Every corner of the robot has two identical lamp seats, but only one gets a headlamp. Close the other so that it looks finished and keeps rain out.

Measure from the vertical steering axis, outward along the seat. The seat is a 39 mm bore whose floor lies at 52 mm. Behind it a 28.4 mm bore runs on inward to 46 mm. The corner's skin is a cylinder of 62 mm radius about the steering axis, and your piece should end flush with it. It is bonded in with sealant and never removed. The only loads are branches and a washing brush. 120 a year, in the colour of the skin.

The visible face has to follow a cylinder while the body fits a round bore at right angles to it. Printing that shape in PA12 powder costs no more than a plain disc, and 120 a year don't justify a mould. Paint matches it to the skin.

The head is 38.2 mm across, which leaves 0.4 mm all round for sealant. It stands on the seat's floor at 52 mm, and its face is cut to the 62 mm radius. A 28 mm spigot, 4 mm long, centres it in the rear bore with 0.2 mm of play all round.

From behind I hollow it with a 23 mm bore up to 57 mm. The skin in front stays 4 to 5 mm thick, stiff enough for a branch, and the hollow saves powder.

The model, in CadQuery:

```python
"""Blank plug. Fills the headlamp seat that faces sideways; z runs outward from the steering axis."""

import cadquery as cq

NOSE_R = 62
SPOT_D = 39
SPOT_SEAT = 52
SPOT_BODY = 28

nose = cq.Workplane("XZ").circle(NOSE_R).extrude(SPOT_D, both=True)
bore = (
    cq.Workplane("XY")
    .workplane(offset=SPOT_SEAT - 4)
    .circle((SPOT_BODY - 5) / 2)
    .extrude(9)
)

plug = (
    cq.Workplane("XY")
    .workplane(offset=SPOT_SEAT)
    .circle((SPOT_D - 0.8) / 2)
    .extrude(NOSE_R - SPOT_SEAT)
    .union(
        cq.Workplane("XY")
        .workplane(offset=SPOT_SEAT - 4)
        .circle(SPOT_BODY / 2)
        .extrude(4)
    )
    .intersect(nose)
    .cut(bore)
)

result = plug
```
